- Bottom door of a wafer pod: carries the cassette, houses the latch. Datum: port face z = 0, centre.
- Port recess 261.9 x 271.4 (x, y), corners R13. Cassette seat z = 20.7.
- Dome, round the door: 261.2 x 270.7 between its pads at z = 20.7. Two keys, 3 wide at x = ±111, reach in to y = −133.8 and down to z = 17.3, so that the door goes in one way only.
- Port pins 6.35 thick, 16.26 high, at (±91.69, 116.59) and (0, −115.19).
- Cam: bore 7.24, z 2.7 to 11.1, on centre. Two latch plates, z 11.3 to 14.3; tongues 24 wide leave both y edges at x = ±65.5.
- Detent springs: 3.24 eyes at (±36, ±24).
- Gasket: line 251 x 260.5, R11; top z = 20.7, height 3.9.
- Gas cartridges: 27.9 across, top z = 19.2, at (±103.5, −91), (60, 20).
- Cassette: H-bar along x, 2.5 thick at its foot and 2.7 at 4 up; side walls 201.7 apart inside. It must not seat reversed: its knees would then lie near (±80, 60).
- Cover, z 0 to 2.5; M4 x 12 screws at (±50, ±42), (±110, ±114).
- Hangs from the tongues with 100 N; drains charge to the port. 8,000 a year.

Latch and gas cartridges go in from below, so the door is a tray, 261.5 x 271 at the port face, with 2.5 walls and a 2.5 deck. Its draft of 1° narrows it to 260.8 x 270.3 at the deck, which clears the dome's pads by 0.2 a side. Conductive PC drains the charge, and injection moulding forms the tray, its ribs and the cassette's nest in one shot.

The gasket's groove has its floor at 16.8, with 2.5 under it, which puts the wall's underside at 14.3, just on top of the latch plates. Shallow ribs stop at that height. Deep ribs run down beside the tongues and guide them. Two slides form the four tongue windows, 24.6 x 3.5.

The pin sockets are slots, 1 mm longer than wide, so that shrinkage cannot bind three pins. They narrow from 7 to 6.5 at the pins' tips.

On the deck, guides 8 high hold the H-bar in a 2.9 slot with 3 mm lead-ins. Two baulks at (±80, 62) catch the knees of a reversed cassette. Each gas well ends in a grille of seven 5 mm holes, which backs the cartridge.

CAD program (CadQuery, mm):

```python
"""Door body."""

from math import radians, tan

import cadquery as cq

WALL, RIB, DRAFT, LEAST_DRAFT, PLAY = 2.5, 1.8, 1, 0.6, 0.3
LEAN = tan(radians(DRAFT))
SCREW_D = 4
TAP_DRILL, TAP_DEPTH, DRILL_DEPTH, HOLE_DEPTH, BOSS_D = 3.3, 10.6, 11.8, 13, 8.5
SPRUE_D = 4.4
DOOR_SPRUE = (0, -25)
DOOR_W, DOOR_D, DOOR_R, DECK_Z = 261.5, 271, 13.5, 20.7
SOCKETS = [(-91.69, 116.59, 0), (91.69, 116.59, 0), (0, 116.59 - 231.78, 90)]  # x, y, angle
SOCKET_W, PIN_SLOT = 7, 1  # the pins' holes are slots, so that shrinkage cannot bind them
POCKET_X = 65.5
KEY_X, KEY_W = 111, 3
PLATE_Z = 11.3
PLATE_T = 3
NECK_W = 60
TONGUE_W = 24
CAM_Z = 2.7
CAM_H = 8.4
JOURNAL_D = 7
DETENT_X = 36
DETENT_SPAN = 48
DETENT_PIN = 3
RUNNER_X, CROSS_RIB_Y, RAIL_Y, RAIL_L, CUP_Z = 20, 80, 42, 16, 3.5
COVER_SCREWS = [(sx * x, sy * y) for x, y in ((50, 42), (110, 114)) for sx in (-1, 1) for sy in (-1, 1)]
SEAL_W, SEAL_D, SEAL_R = 251, 260.5, 11
FOOT_IN = -5.9
FOOT_OUT = -3.5
GROOVE_OUT = 3
GROOVE_Z = PLATE_Z + PLATE_T + WALL
PURGE, BREATHER = [(-103.5, -91), (103.5, -91)], (60, 20)
PORTS = [*PURGE, BREATHER]
WELL_D = 28
GRILLE_Z = 19.2
GRILLE_D = 20
GRILLE_HOLE = 5
SLOT_X = 100.7
H_BAR = 3
GUIDE_X, GUIDE_Y, GUIDE_END, GUIDE_H, GUIDE_LEAD, H_BAR_SLOT = (42, 88), 8, SLOT_X - 0.2, 8, 3, H_BAR - 0.1
BAULK = (80, 62)


def level(z, x=0, y=0):
    return cq.Workplane("XY", origin=(x, y, z))


def hung(part, z):
    """A part that stands on the XY plane, turned to hang down from z."""
    return part.mirror("XY").translate((0, 0, z))


def both(*points):
    """The points and their mirror images across x = 0."""
    return [(side * x, *rest) for x, *rest in points for side in (-1, 1)]


def rounded(width, depth, radius):
    return cq.Sketch().rect(width, depth).vertices().fillet(radius)


def cones(bottom_r, top_r, z, top_z, points):
    """Upright cones from z to top_z."""
    cone = cq.Solid.makeCone(bottom_r, top_r, top_z - z)
    return level(z).pushPoints(points).eachpoint(lambda loc: cone.moved(loc), True)


def seal_line(out):
    """An offset of the sealing line."""
    return rounded(SEAL_W + 2 * out, SEAL_D + 2 * out, SEAL_R + out)


def seal_narrowing(out, z, height):
    """A block within an offset of the sealing line at z, narrower at its top."""
    return level(z).placeSketch(seal_line(out)).extrude(height, taper=DRAFT)


def seal_widening(out, z, height):
    """A block within an offset of the sealing line at z, wider at its top."""
    return hung(level(0).placeSketch(seal_line(out + height * LEAN)).extrude(height, taper=DRAFT), z + height)


def screw_hole(depth=HOLE_DEPTH):
    """A blind hole up from the origin: cored with draft, then drilled and tapped M4."""
    lean = tan(radians(LEAST_DRAFT))
    return (
        cq.Workplane("XZ")
        .polyline([
            (0, 0),
            (SCREW_D / 2, 0),
            (SCREW_D / 2, TAP_DEPTH),
            (TAP_DRILL / 2, TAP_DEPTH),
            (TAP_DRILL / 2, DRILL_DEPTH),
            (TAP_DRILL / 2 - DRILL_DEPTH * lean, DRILL_DEPTH),
            (TAP_DRILL / 2 - depth * lean, depth),
            (0, depth),
        ])
        .close()
        .revolve(360, (0, 0, 0), (0, 1, 0))
    )


def door_windows(reach=WALL + 1):
    """Four windows in the door's edge for the latch tongues."""
    height = PLATE_T + 0.5
    return (
        level(GROOVE_Z - WALL - height)
        .rarray(2 * POCKET_X, DOOR_D - 2 * WALL - 1 + reach, 2, 2)
        .box(TONGUE_W + 2 * PLAY, reach, height, centered=(True, True, False))
    )


def socket_slots(z, width, height, taper):
    """A slot-shaped block at each registration socket."""
    slots = level(z)
    for x, y, angle in SOCKETS:
        slots = slots.moveTo(x, y).slot2D(PIN_SLOT + width, width, angle)
    return slots.extrude(height, taper=taper)


def cassette_nest():
    """Four guides with lead-ins round the H-bar, and two baulks on which a reversed cassette's knees land."""
    land, (inner, outer) = GUIDE_H / 2, GUIDE_X
    slot = H_BAR_SLOT / 2
    guides = (
        level(0)
        .polyline([
            (inner - 1, slot),
            (inner + 1, slot),
            (inner + 1, GUIDE_Y - 1),
            (outer - 1, GUIDE_Y - 1),
            (outer - 1, slot),
            (outer + 1, slot),
            (outer + 1, GUIDE_Y - 1),
            (GUIDE_END, GUIDE_Y - 1),
            (GUIDE_END, GUIDE_Y + 1),
            (inner - 1, GUIDE_Y + 1),
        ])
        .close()
        .extrude(GUIDE_H, taper=LEAST_DRAFT)
        .mirror("XZ", union=True)
        .mirror("YZ", union=True)
    )
    bar_lead = (
        cq.Workplane("YZ")
        .polyline([(slot, land), (slot + GUIDE_LEAD, GUIDE_H), (-slot - GUIDE_LEAD, GUIDE_H), (-slot, land)])
        .close()
        .extrude(GUIDE_END, both=True)
    )
    end_lead = (
        cq.Workplane("XZ")
        .polyline([(GUIDE_END, land), (GUIDE_END, GUIDE_H), (GUIDE_END - GUIDE_LEAD, GUIDE_H)])
        .close()
        .extrude(2 * GUIDE_Y, both=True)
    )
    baulks = level(0).pushPoints(both(BAULK)).rect(2, 20).extrude(GUIDE_H, taper=LEAST_DRAFT)
    sprue = cones(SPRUE_D / 2, SPRUE_D / 2 - GUIDE_H * LEAN, 0, GUIDE_H, [DOOR_SPRUE])
    return guides.cut(bar_lead).cut(end_lead).cut(end_lead.mirror("YZ")).union(baulks).union(sprue)


ceiling, gutter, floor, rail = DECK_Z - WALL, GROOVE_Z - WALL, WALL + PLAY, (NECK_W + RIB) / 2 + PLAY
inset = WALL + 0.4 - FOOT_IN
inner = (SEAL_W - 2 * inset, SEAL_D - 2 * inset)

door = (
    level(0)
    .placeSketch(rounded(DOOR_W, DOOR_D, DOOR_R))
    .extrude(DECK_Z, taper=DRAFT)
    .faces(">Z")
    .edges()
    .chamfer(0.8)
)
lower_room = (
    level(0)
    .placeSketch(rounded(DOOR_W - 2 * WALL, DOOR_D - 2 * WALL, DOOR_R - WALL))
    .extrude(gutter, taper=DRAFT)
)
upper_room = (
    level(gutter)
    .placeSketch(rounded(*inner, SEAL_R - inset))
    .extrude(ceiling - gutter, taper=DRAFT)
    .faces(">Z")
    .edges()
    .fillet(1)
)
door = door.cut(lower_room).cut(upper_room)

# The gasket's groove; a low rib parts its foot from the room under its lip
groove_depth = DECK_Z - GROOVE_Z
groove = seal_widening(GROOVE_OUT, GROOVE_Z, groove_depth).cut(seal_narrowing(FOOT_IN, GROOVE_Z, groove_depth))
low_rib = seal_narrowing(FOOT_OUT + 1.3, GROOVE_Z, 2).cut(seal_widening(FOOT_OUT, GROOVE_Z, 2))
door = door.cut(groove).union(low_rib).cut(door_windows())
flare = 2 * groove_depth * LEAN
keyways = (
    level(0)
    .pushPoints(both((KEY_X, -DOOR_D / 2)))
    .rect(KEY_W + 2 + flare, 6 + flare)
    .extrude(groove_depth, taper=DRAFT)
)
door = door.cut(hung(keyways, DECK_Z))

# Shallow ribs over the latch plates, deep ribs that guide their tongues, and buttressed rails at their necks
for places, size, tip in (
    (both((RUNNER_X, 0), (POCKET_X, 0)), (RIB, inner[1] + 1), gutter),
    ([(0, -CROSS_RIB_Y), (0, CROSS_RIB_Y)], (inner[0] + 1, RIB), gutter),
    (both((POCKET_X + (TONGUE_W + RIB) / 2 + PLAY, 0)), (RIB, 230), floor),
    (both((rail, -RAIL_Y), (rail, RAIL_Y)), (RIB, RAIL_L), PLATE_Z - 2),
    (both(*((rail + 5, y + end) for y in (-RAIL_Y, RAIL_Y) for end in (1.5 - RAIL_L / 2, RAIL_L / 2 - 1.5))), (10, RIB), PLATE_Z - 2),
):
    ribs = level(0).pushPoints(places).rect(*size).extrude(ceiling - tip, taper=DRAFT)
    door = door.union(hung(ribs, ceiling))

# Cam journal, detent pins and registration sockets
height = ceiling - floor
door = door.union(level(floor).circle(JOURNAL_D / 2).extrude(height))
door = door.cut(cones(2, 1.7, floor, ceiling, [(0, 0)]))
detents = both((DETENT_X, -DETENT_SPAN / 2), (DETENT_X, DETENT_SPAN / 2))
door = door.union(level(floor).pushPoints(detents).circle(DETENT_PIN / 2).extrude(height))
door = door.union(cones(2, 2.15, CAM_Z + CAM_H, ceiling, detents))
door = (
    door.union(hung(socket_slots(0, SOCKET_W + 2 * RIB + 2 * height * LEAN, height, DRAFT), ceiling))
    .cut(socket_slots(floor, SOCKET_W, height, DRAFT))
    .cut(socket_slots(floor, SOCKET_W + 2, 2.5, 30))
)

# Screw bosses for the cover
tap = screw_hole().val()
taps = level(CUP_Z + WALL).pushPoints(COVER_SCREWS).eachpoint(lambda loc: tap.moved(loc), True)
door = door.union(cones(BOSS_D / 2 - 0.25, BOSS_D / 2, CUP_Z + WALL, ceiling, COVER_SCREWS)).cut(taps)

# A well for each gas cartridge, under a grille that backs it; the purge ports' grilles are ringed
door = door.union(cones(WELL_D / 2 + 1.8, WELL_D / 2 + 2, floor, ceiling, PORTS))
door = door.cut(cones(WELL_D / 2 + 0.2, WELL_D / 2, floor, GRILLE_Z, PORTS))
door = door.union(level(DECK_Z).pushPoints(PURGE).circle(GRILLE_D / 2 + 1.5).circle(GRILLE_D / 2).extrude(0.8))
for x, y in PORTS:
    grille = (
        level(GRILLE_Z, x, y)
        .circle(GRILLE_HOLE / 2)
        .polarArray(GRILLE_HOLE + 1.8, 0, 360, 6)
        .circle(GRILLE_HOLE / 2)
        .extrude(DECK_Z - GRILLE_Z)
    )
    door = door.cut(grille)

result = door.union(cassette_nest().translate((0, 0, DECK_Z)))
```
